A cross member is needed at the tail of a small off-road vehicle's frame, to hold the upper end of its single rear shock. It joins two parallel rails of 25 mm square structural steel tube whose middles are 320 mm apart, and lies level with them. At mid-length its rear face carries a steel bracket with a foot 42.4 mm along the beam and 25 mm high; the shock's bolt lies 39 mm behind the beam's middle. The shock pushes forward and upward at 22 degrees to the rails, with 4.5 kN at three times the static load. Mud and water reach it. Three are needed a year.

The beam has to bridge 295 mm between the rails' faces and take 4.5 kN in the middle. I use S355 square tube, because it welds to the rails and bracket and needs only two square saw cuts. A side of 25 mm lies flush with the rails and matches the height of the bracket's foot.

The wall settles the strength. Taken as a beam on two supports, it bends with 4.5 kN x 295 / 4 = 332 N m. The push is oblique, so the corners see both directions at once: about 250 MPa with a 3 mm wall. A 2 mm wall would reach about 330 MPa, too close to the 355 at which the steel yields. The closed section also takes the small twist from the offset bolt. There are no holes, so nothing weakens the middle.

CAD program (CadQuery, mm):

```python
"""Shock beam."""

import cadquery as cq

TUBE = 25
THICK_WALL = 3
BAY_X = 160
LONG_CROSS_L = 2 * BAY_X - TUBE

length = LONG_CROSS_L
wall = THICK_WALL
corner = wall + 1

bore = (
    cq.Workplane("XY")
    .rect(TUBE - 2 * wall, TUBE - 2 * wall)
    .extrude(length)
    .edges("|Z")
    .fillet(corner - wall)
)

result = (
    cq.Workplane("XY")
    .rect(TUBE, TUBE)
    .extrude(length)
    .edges("|Z")
    .fillet(corner)
    .cut(bore)
)
```
